Two crossed plier levers turn on this pin.

Stack along the pin, from the visible side:
- outer cheek, 1.5 mm thick, 5.25 mm hole;
- a 10.2 mm space holding the inner lever, 10 mm wide, with 5.1 mm holes in both of its 1.5 mm cheeks;
- outer cheek, 1.5 mm thick, 4.1 mm hole.

A spring coil with a 10.5 mm bore surrounds the pin between the inner cheeks and tightens slightly in use.

Requirements:
- Fast in the outer lever, free in the inner one, through 37° of swing.
- Closing the joint mustn't pinch the cheeks.
- Put in from the visible side, after the parts are lined up.
- 875 N across the pin, shared by both sides.
- Over both ends, no more than 18 mm.
- Smooth to the hand and resistant to damp; 200,000 a year.

The danger is a joint that binds once it is riveted, so the pin carries its own spacer: a 5 mm shoulder, 10.2 mm long, which bears on the far cheek. Riveting then clamps that cheek against the shoulder and leaves the inner lever free.

Under the head a 5.3 mm neck, knurled though drawn smooth, is pressed into the 5.25 mm hole and stops the pin turning. The far end steps down to a 4 mm tail, spread to 6 mm across and 1.2 mm high. Each diameter is smaller than the last, so everything goes in from one side.

The domed head is 10 mm across and 1.7 mm high. Over both ends the joint measures 1.7 + 13.2 + 1.2 = 16.1 mm.

The tail is the thinnest section: 437 N on 12.6 mm² is 35 MPa in shear. C10C steel, cold headed and nickel plated, is ample and spreads easily.

The model, in OpenSCAD:

```openscad
// Pivot rivet.

$fn = 96;

SHEET = 1.5;
WIDTH = 10;  // of the inner lever and of both jaws
PLAY = 0.1;  // between the cheeks, a side
SPREAD = WIDTH + 2 * (PLAY + SHEET);  // over the outer lever's cheeks and handle
HEAD_EDGE = 0.4;
PIVOT_HEAD = [10, 1.7];
PIVOT_D = 5;
PIVOT_TAIL_D = 4;
PIVOT_NECK_D = 5.3;
PIVOT_SHANK = [[PIVOT_NECK_D, SHEET], [PIVOT_D, SPREAD - 2 * SHEET], [PIVOT_TAIL_D, SHEET]];  // its shoulder keeps the cheeks free
PIVOT_UPSET = [6, 1.2];

// Length of the first n steps of a shank.
function depth(shank, n) = n == 0 ? 0 : depth(shank, n - 1) + shank[n - 1][1];

// Half section of a rivet: a domed head on z = 0, the shank's steps below it, and the upset end with its rounded rim.
module rivet_profile(head, shank, upset) {
    radius = head[0] / 2;
    height = head[1];
    rise = height - HEAD_EDGE;
    dome = (pow(radius, 2) + pow(rise, 2)) / (2 * rise);
    dome_angle = asin(radius / dome);
    dome_steps = 16;

    top = -depth(shank, len(shank));
    z = top - upset[1];
    fillet = upset[1] - HEAD_EDGE;

    polygon(concat(
        [[radius, 0]],
        [for (i = [0 : len(shank) - 1], n = [i, i + 1]) [shank[i][0] / 2, -depth(shank, n)]],
        [[upset[0] / 2, top]],
        [for (i = [0 : 24]) let (a = -90 * i / 24)
            [upset[0] / 2 - fillet + fillet * cos(a), z + fillet + fillet * sin(a)]],
        [[0, z]],
        [for (i = [0 : dome_steps]) let (a = dome_angle * i / dome_steps)
            [dome * sin(a), height - dome + dome * cos(a)]]
    ));
}

rotate_extrude()
    rivet_profile(PIVOT_HEAD, PIVOT_SHANK, PIVOT_UPSET);
```
